A floating cap passes a spring's force from a pressure shell's flat floor to the bed of a gas cartridge, and keeps the spring in when the shell is off. Measured from that floor, the cartridge can, of 30.35 mm bore, has a turned-in rim with a 27.35 mm opening and its inner face at 2 mm, gas holes in its wall from 5.3 to 9.3 mm, and a perforated screen at 10 mm; the spring is 13 mm outside, 5 mm long when solid, and needs 9 mm of length in use. The closed shell must hold the cap 1.5 mm clear of the rim, a hand may push on it with 150 N, and the yearly need is 1,500.

The spring needs 9 mm, and only 10 mm lie between floor and screen, so the cap is a cup with the spring inside it and a floor just 1 mm thick. It is turned from 6061-T6 bar, since a drawn cup would need dies.

The cup's bore is 13.5 mm, which centres the spring, and 6.5 mm deep. If a hand pushes the cap in, the cup's mouth meets the screen before the spring goes solid at 5 mm.

A flange of 29.9 mm, 1.5 mm thick, slides in the can and is caught by the rim. The 16 mm boss stands 3.5 mm beyond it: 2 mm to reach past the rim's inner face and 1.5 mm of lift. In use the flange lies from 3.5 to 5 mm off the floor and leaves the gas holes open. A 0.4 mm chamfer on its outer edge clears the bend inside the rim.

CAD program (CadQuery, mm):

```python
"""End cap. A flanged cup: the spring sits inside, and its closed end bears on the shell's floor.

z = 0 is the cup's mouth, and z rises toward the shell's floor, which is at z = 7.5.
"""

import cadquery as cq

EDGE = 0.4
DISC_D = 29.9  # the flange goes freely into the can
CAP_T, BOSS_D, BOSS_H, CUP_D, CUP_L, CUP_FLOOR = 1.5, 16, 3.5, 13.5, 6.5, 1  # the cup's mouth stops the screen before the spring goes solid
CAP_L = CUP_L + CUP_FLOOR

back = CAP_L - BOSS_H
flange = (
    cq.Workplane("XY", origin=(0, 0, back - CAP_T))
    .circle(DISC_D / 2)
    .extrude(CAP_T)
    .faces(">Z")
    .edges()
    .chamfer(EDGE)
)
cup = cq.Workplane("XY").circle(CUP_D / 2).extrude(CUP_L)
cap = (
    cq.Workplane("XY")
    .circle(BOSS_D / 2)
    .extrude(CAP_L)
    .faces(">Z")
    .edges()
    .chamfer(EDGE)
    .union(flange)
    .cut(cup)
)

result = cap
```
